Two felt gears oil the racks of each gantry, and they wear. Each turns on an axle with an M6 stud and needs a small holder in the carriage plate, which is aluminium, 20 mm thick, and can be pocketed and tapped to suit. The gear is 40 mm across its tips.

One gear runs in front of the plate, the other behind it. The rear one must come out forwards with its holder, through a 42 mm hole centred on the axle, without dismantling the carriage. The front one lies partly behind the ram, so once its oil hose is pulled off the axle it must slide 30 mm sideways with its holder before it lifts out. One holder should serve both places. Its fixing has to be reachable from the front with the gear in place, and the front gear's teeth must not touch it. The felt only brushes the rack, so the load is a few newtons. Everything is oily. 120 a year.

With so little load, the holder needs to rest on the plate on only one side of the 42 mm hole. It is therefore a short tongue: the axle's M6 thread near one end, the fixing near the other.

One M6 countersunk screw is enough for a few newtons. It sits 27 mm from the axle. Its head is 13.4 mm wide, so its edge lies 20.3 mm from the axle, just outside the gear's 20 mm tip radius, and a key reaches it from the front. In the front place the gear's oil hose crosses the screw, and comes off first. The cone also draws the holder to its place in the pocket.

The tongue is 46 × 20 mm with 7 mm corners, which a milling cutter can match in the pocket. The front pocket is 30 mm longer at the fixing's end, so that the holder can slide clear of the ram. The tongue overlaps the plate by 15 mm beyond the hole. At 9.53 mm thick it gives the axle a long thread and leaves about half the plate beneath it.

It is laser-cut from S235, tapped, countersunk and zinc-plated.

The model, in CadQuery:

```python
"""Felt carrier."""

import cadquery as cq

T10 = 9.53
CLEAR = {4: 4.5, 5: 5.5, 6: 6.6, 8: 9, 12: 13.5, 16: 17.5}
COUNTERSINK = 2.24
CARRIER_L, CARRIER_W, CARRIER_R, CARRIER_SCREW = 46, 20, 7, 27

result = (
    cq.Workplane("XY")
    .center((CARRIER_L - CARRIER_W) / 2, 0)
    .rect(CARRIER_L, CARRIER_W)
    .extrude(T10)
    .edges("|Z")
    .fillet(CARRIER_R)
    .faces(">Z")
    .workplane(origin=(0, 0, T10))
    .pushPoints([(0, 0)])
    .hole(6)
    .pushPoints([(CARRIER_SCREW, 0)])
    .cskHole(CLEAR[6], 6 * COUNTERSINK, 90)
)
```
